Please design the piece that joins a spray drone's right front leg to the underside of its front bulkhead.

Datum: the point where the leg's axis meets the flat underside. From there the leg runs down, leaning 20.2° forward and 7.7° outward. It is a 28 mm aluminium tube with a 2 mm wall, and its end stands 6.2 mm down the axis. A 5.3 mm hole crosses it from side to side, 26 mm down. A 3.5 mm lamp lead drops from the bulkhead into the tube and must pass freely.

The bulkhead has three 6.6 mm holes in a fore-and-aft line, 2.5 mm inboard of the datum: one 30.5 mm forward, the others 29.5 and 57.5 mm aft. M6 screws come down through them. A 5 mm drain also opens in the underside, 21.5 mm inboard of the datum and 1.5 mm forward, and must stay open.

A hard landing puts 300 N on the foot and 32 N m on this joint. Expect rain and crop chemicals. We need 2,000 a year.

The joint has to turn a sloping tube into a flat, screwed face. That compound angle suits a die casting in A380, with only the bore and holes machined.

An 8 mm flange reaches 12 mm past the end screws and is tapped M6 right through. The sleeve runs 40 mm down the leg. Its bore is 28.2 mm, which leaves 0.1 mm all round for epoxy, and a shoulder stops the tube 6.2 mm down. That leaves 33.8 mm of grip. Spread over it, 32 N m gives a peak pressure of about 6 × 32,000 / (28 × 33.8²) = 6 MPa.

A 5.3 mm cross hole, 26 mm down, takes an M5 bolt that backs up the glue. The sleeve's wall is 2.9 mm at the mouth and thickens toward the flange, where bending is greatest. Above the shoulder the bore stays open at about 24 mm for the lead. Paint protects the outside.

A plain inboard edge would cover about 60% of the bulkhead's drain and leave a slit 2.1 mm wide. That edge therefore has a notch 10 mm wide and 3.5 mm deep, centred on the datum fore and aft, which clears the drain by at least 0.6 mm. It runs parallel to the leg so that it leaves the die, and so moves 8 × tan 20.2° = 2.9 mm forward through the flange. Its width allows for that, and the drain drops clear.

CAD program (build123d, mm):

```python
"""Right front leg socket."""

from collections import namedtuple
from math import radians, tan
from build123d import *

X = Vector(1, 0, 0)
Z = Vector(0, 0, 1)
DRAFT = 1  # degrees, on mouldings and die castings
CORE_D = {3: 2.5, 4: 3.3, 5: 4.2, 6: 5.0, 8: 6.8, 10: 8.5}  # tap drills
Hole = namedtuple("Hole", "at along d depth tap thread reamed sink", defaults=(0, 0, False, 0))


def tapped(at, along, size, thread, beyond=4):
    return Hole(at, along, CORE_D[size], thread + beyond, size, thread)


def way(at, axis):
    """The place of a part whose own z points along the axis."""
    return Plane(origin=at, z_dir=axis).location


def axis_of(place, direction=Z):
    return (place * Pos(direction)).position - place.position


FRAME_PITCH, FRAME_Z = 5, 416
FRAME = Pos(0, 0, FRAME_Z) * Rot(-FRAME_PITCH, 0, 0)
BEAM_X = 112
FLOOR = 4
FRONT_FEET, REAR_FEET = (-404, -344, -316), (166, 232)  # screws down through the bulkheads into the front and rear leg sockets
LEG_D = 28
LEG_TRACK = 177
LEG_LEAN = 8
LEG_CORNERS = [(-375, 439), (-497, 180), (-524, 14), (-345, 14), (-226, 150), (36, 150), (166, 14), (352, 14), (201, 383)]
LEG_FLANGE, LEG_SOCKET_T, LEG_SOCKET_L, LEG_BOLT = 22, 8, (40, 78), (26, 60)  # front, rear
LEG_GATE_X = 21.7  # a flat for the gate
DRAIN_NOTCH = (-25, -18, -3.8, 6.1)  # in the inboard edge, under the bulkhead's drain; the gate is on the outboard edge
LEG_SEAT_D, LEG_CORE = LEG_D + 0.2, (LEG_D / 2 - 0.25, 0.013, 0.4)  # bored for an epoxy bond; as cored: radius at the mouth, taper, stock on the shoulder
SLEEVE_R = 17


def leg_point(y, z, side=1):
    return Vector(side * (LEG_TRACK - z * tan(radians(LEG_LEAN))), y, z)


def leg_line(k, z, side=1):
    """The point at height z on the straight from corner k to the next, and the way up along it."""
    a, b = (leg_point(*corner, side) for corner in LEG_CORNERS[k:k + 2])
    up = (a - b if a.Z > b.Z else b - a).normalized()
    return a + up * ((z - a.Z) / up.Z), up


def leg_place(side):
    return Pos(side * LEG_TRACK, 0, 0) * Rot(0, -side * LEG_LEAN, 0)


def leg_socket_place(end, side):
    """Under the bulkhead, z down the leg, x square to the leg frame."""
    at, up = leg_line((0, 7)[end], 400, side)
    under = Plane(FRAME * Pos(0, 0, -FLOOR))
    top = at + up * ((under.origin - at).dot(under.z_dir) / up.dot(under.z_dir))
    return Plane(origin=top, x_dir=axis_of(leg_place(side), X), z_dir=-up).location


def into(place, other):
    return place.inverse() * other


def leg_socket_holes(end, side):
    frame = into(leg_socket_place(end, side), FRAME)
    return ([tapped((frame * Pos(side * BEAM_X, y, -FLOOR)).position, axis_of(frame, -Z), 6, LEG_SOCKET_T + 3, 0.5) for y in (FRONT_FEET, REAR_FEET)[end]]
            + [Hole((-SLEEVE_R - 1.5, 0, LEG_BOLT[end]), X, 5.3, 2 * SLEEVE_R + 4)])


CUT, KEEP = Mode.SUBTRACT, Mode.INTERSECT
ACROSS = {"x": Plane.YZ, "y": Plane.XZ, "z": Plane.XY}


def poly(points, r=0):
    with BuildSketch() as sketch:
        Polygon(*points, align=None)
        if r:
            fillet(sketch.vertices(), r)
    return sketch.sketch


def rect(u0, u1, v0, v1, r=0):
    return poly([(u0, v0), (u1, v0), (u1, v1), (u0, v1)], r)


def draw(sketch, axis, start, *ends, taper=DRAFT, mode=Mode.ADD, at=(Location(),)):
    """Extrudes a sketch along x, y or z from start to each end, narrowing by the draft; at: the places of a pattern."""
    plane, sign = ACROSS[axis], -1 if axis == "y" else 1
    lumps = []
    for face in sketch.faces():
        halves = [Solid.extrude_taper(face, Z * abs(end - start), taper) if taper else Solid.extrude(face, Z * abs(end - start)) for end in ends]
        halves = [half if half.center().Z * sign * (end - start) > 0 else half.mirror(Plane.XY) for half, end in zip(halves, ends)]
        lump = halves[0].fuse(*halves[1:]) if len(halves) > 1 else halves[0]
        lumps += [place * plane.offset(sign * start).location * lump for place in at]
    add(lumps, mode=mode)


def spin(profile, axis=Z, at=(0, 0, 0), mode=Mode.ADD):
    """Revolves a profile of (radius, height) about an axis."""
    place = way(at, axis)
    revolve(place * Plane.XZ.location * poly(profile), Axis(at, axis), mode=mode)


def drill(holes):
    """Cuts holes; threads are plain at their major diameter, and blind holes end in the drill's point."""
    cutters = []
    for hole in holes:
        r = hole.d / 2
        mouth = [(hole.tap / 2, -0.5), (hole.tap / 2, hole.thread), (r, hole.thread)] if hole.tap else [(r, -0.5)]
        if hole.sink:
            mouth = [(hole.sink / 2 + 0.5, -0.5), (r, hole.sink / 2 - r)]
        profile = poly([(0, -0.5), *mouth, (r, hole.depth), (0, hole.depth + 0.3 * hole.d)])
        cutters.append(way(hole.at, hole.along) * Solid.revolve((Plane.XZ * profile).face(), 360, Axis.Z))
    add(cutters, mode=CUT)


def leg_stop(end):
    """Where the tube's end stands in its socket."""
    return (leg_point(*LEG_CORNERS[-end]) - leg_socket_place(end, 1).position).length


end = 0
side = 1
raw = False

frame, length, feet = into(leg_socket_place(end, side), FRAME), LEG_SOCKET_L[end], (FRONT_FEET, REAR_FEET)[end]
centre, down = into(FRAME, leg_socket_place(end, side)).position, axis_of(into(FRAME, leg_socket_place(end, side)))
x, y0, y1 = side * BEAM_X, feet[0] - 12, feet[-1] + 12

def flange(inset):
    narrow, wide = 11 - inset, LEG_FLANGE - inset
    edge = lambda hand: [(x + hand * narrow, y0 + inset), (centre.X + hand * wide, centre.Y - 7), (centre.X + hand * wide, centre.Y + 7), (x + hand * narrow, y1 - inset)]
    return poly(edge(1) + edge(-1)[::-1], 5)

with BuildPart() as socket:
    loft([frame * Pos(0, 0, -FLOOR) * flange(0), frame * Pos(down * (LEG_SOCKET_T / -down.Z) - Z * FLOOR) * flange(0.25)])
    spin([(0, -15), (SLEEVE_R + 1.4, -15), (SLEEVE_R, length), (0, length)])
    split(bisect_by=Plane(frame * Pos(0, 0, -FLOOR)), keep=Keep.BOTTOM)
    draw(rect(-LEG_GATE_X, LEG_GATE_X, -80, 80), "z", -40, length, taper=0, mode=KEEP)
    u0, u1, v0, v1 = DRAIN_NOTCH  # it widens down the leg, the way the die opens
    loft([Pos(0, 0, z) * rect(u0 + inset, u1 - inset, v0 + inset, v1 - inset, 1.5) for z, inset in ((-6, 16 * tan(radians(DRAFT))), (10, 0))], mode=CUT)
    (mouth, narrowing, stock), r = LEG_CORE, LEG_SEAT_D / 2
    stop = leg_stop(end) + stock * raw
    seat = [(mouth - (length - stop) * narrowing, stop), (mouth, length)] if raw else [(r, stop), (r, length - 0.5), (r + 0.5, length)]
    spin([(0, -16), (LEG_D / 2 - 2.4, -16), (LEG_D / 2 - 2, stop), *seat, (0, length)], mode=CUT)
    if not raw:
        drill(leg_socket_holes(end, side))

result = socket.part
```
